Dust, small parts and drops of glue must be kept off the guide and belt in a gantry's crossbeam. The cover rests on two posts with M3 threads, sunk 4 mm wide and 0.5 mm deep, at x = ±6.5 mm and y = ±119.5 mm from its centre, and the frame's sides stand at y = ±124 mm. A slide travels along it and wraps round it through a slot 55 mm wide, which reaches from 0.9 mm below the tops of the posts to 2.3 mm above them. The cover may touch neither the slot nor the sides, and no screw head may stand in the way of a wiping cloth. It carries only its own weight and gets cleaned often. One is needed for each of 800 gantries a year.

The slot leaves room for a flat sheet and nothing else, so stiffness has to come from thickness. Stainless 304 at 1.5 mm sags about 0.09 mm under its own weight over the 239 mm between the screws, of the 0.9 mm available below. Above it 0.8 mm remains. It isn't made to be leaned on: 10 N in the middle could bring it down onto the slide.

The sheet is 53.5 mm wide, which leaves 0.75 mm on each side in the slot, and 246.8 mm long, 0.6 mm short of each side. It is cut by laser, then polished and passivated so that glue wipes off.

The screws are countersunk flush. Each cone is 6.7 mm wide and 1 mm deep and ends in a 4.7 mm hole, so 0.5 mm of straight wall remains instead of a sharp edge. The heads are 1.85 mm high, and their last 0.35 mm goes into the sunk mouths of the posts' threads. The cones come within 0.6 mm of the sheet's ends, so these holes are drilled and sunk in a jig.

The part in CadQuery (millimetres):

```python
"""Beam cover."""

import cadquery as cq

STROKE_Y = 185
GAP = STROKE_Y + 63  # between the sides
EDGE_R = 0.5
SUNK_HEAD = 6.7  # countersunk M3
SHEET_W = 53.5
SHEET_L = GAP - 1.2
SHEET_T = 1.5
SHEET_HOLE = 4.7
SHEET_SCREW_X, POST_Y = 6.5, GAP / 2 - 4.5
SHEET_SCREWS = [(a * SHEET_SCREW_X, b * POST_Y) for a in (-1, 1) for b in (-1, 1)]

cover = (
    cq.Workplane("XY")
    .rect(SHEET_W, SHEET_L)
    .extrude(SHEET_T)
    .edges("|Z")
    .fillet(EDGE_R)
    .faces(">Z")
    .workplane(origin=(0, 0, SHEET_T))
    .pushPoints(SHEET_SCREWS)
    .cskHole(SHEET_HOLE, SUNK_HEAD, 90)
)

result = cover
```
